The wet compartment of a laboratory instrument needs a pan under its pumps and valves. Datum: left front corner of the compartment, at the top of its floor rails; x right, y rearward.

1. Room: 291 mm in x, 520 mm in y. The lowest pump is 25 mm above the rails.
2. The pan lies loose on two rails, 40 mm wide, that run along x at y = 178 and y = 342.
3. It catches drips from two 80 × 80 mm fans centred at (88, 82) and (61, 403), from valves at x = 20 to 60, y = 418 to 492, and from two hoses at (118, 390) and (118, 463).
4. It holds at least 1.2 litres.
5. A flat leak sensor, 450 × 12 × 4 mm, lies along its floor.
6. Salt buffer with detergent, room temperature; wiped out by hand.
7. 50 a year.

A wide, shallow, seamless tray at 50 a year suits vacuum forming: the tool is cheap, and there are no welds to leak. Polystyrene (HIPS) forms easily and stands salt buffer at room temperature. The sheet starts at 3 mm and is about 2.75 mm after forming.

The pan measures 282 × 496 mm, nearly the whole room, so its basin lies under both fans, the valves and both hoses. It is 15.75 mm high, which leaves 9 mm under the lowest pump. Inside, about 263 × 477 × 13 mm gives 1.6 litres to the brim.

It is formed in a hollow tool, so the underside that rests on the rails is the accurate face. The walls have 5° draft to release. Corners are 15 mm in plan, with radii of 5 mm at the floor and 3 mm at the rim, all measured on the underside, so the sheet doesn't thin sharply. Inside, the radius at the floor is 2.25 mm, which a cloth still reaches. The floor stays flat for more than the sensor's 450 mm. A narrow flat rim stiffens the edge.

The model, in CadQuery:

```python
"""Drip pan. The origin is the middle of its underside, at (142, 266, 0) from the brief's datum; x right, y rearward, z up."""

import math

import cadquery as cq

DRIP_W, DRIP_L, DRIP_H, DRIP_RIM, DRIP_R, DRIP_DRAFT = 282, 496, 13, 6, 15, 5  # it reaches forward under the front fan
DRIP_T = 2.75
FORMED_R = (5, 3)


def rounded(width, height, radius):
    return cq.Sketch().rect(width, height).vertices().fillet(radius)


def drip_shape(inset, margin):
    """The drip pan's underside, or what lies so far above it, as a solid that runs on past its rim."""
    width, length, radius = DRIP_W - 2 * (DRIP_RIM + inset), DRIP_L - 2 * (DRIP_RIM + inset), DRIP_R - inset
    draft = DRIP_H * math.tan(math.radians(DRIP_DRAFT))
    rim_z = DRIP_H + inset
    basin = (
        cq.Workplane("XY", origin=(0, 0, inset))
        .placeSketch(
            rounded(width - 2 * draft, length - 2 * draft, radius - draft),
            rounded(width, length, radius).moved(cq.Location((0, 0, DRIP_H))),
        )
        .loft(ruled=True)
        .faces("<Z")
        .edges()
        .fillet(FORMED_R[0] - inset)
    )
    rim = cq.Workplane("XY", origin=(0, 0, rim_z)).box(
        DRIP_W + 2 * margin, DRIP_L + 2 * margin, DRIP_T + margin - inset, centered=(True, True, False)
    )
    mouth = cq.selectors.BoxSelector(
        (-DRIP_W / 2 + 1, -DRIP_L / 2 + 1, rim_z - 0.1),
        (DRIP_W / 2 - 1, DRIP_L / 2 - 1, rim_z + 0.1),
        boundingbox=True,
    )
    return basin.union(rim).edges(mouth).fillet(FORMED_R[1] + inset)


result = drip_shape(0, 0).cut(drip_shape(DRIP_T, 1))
```
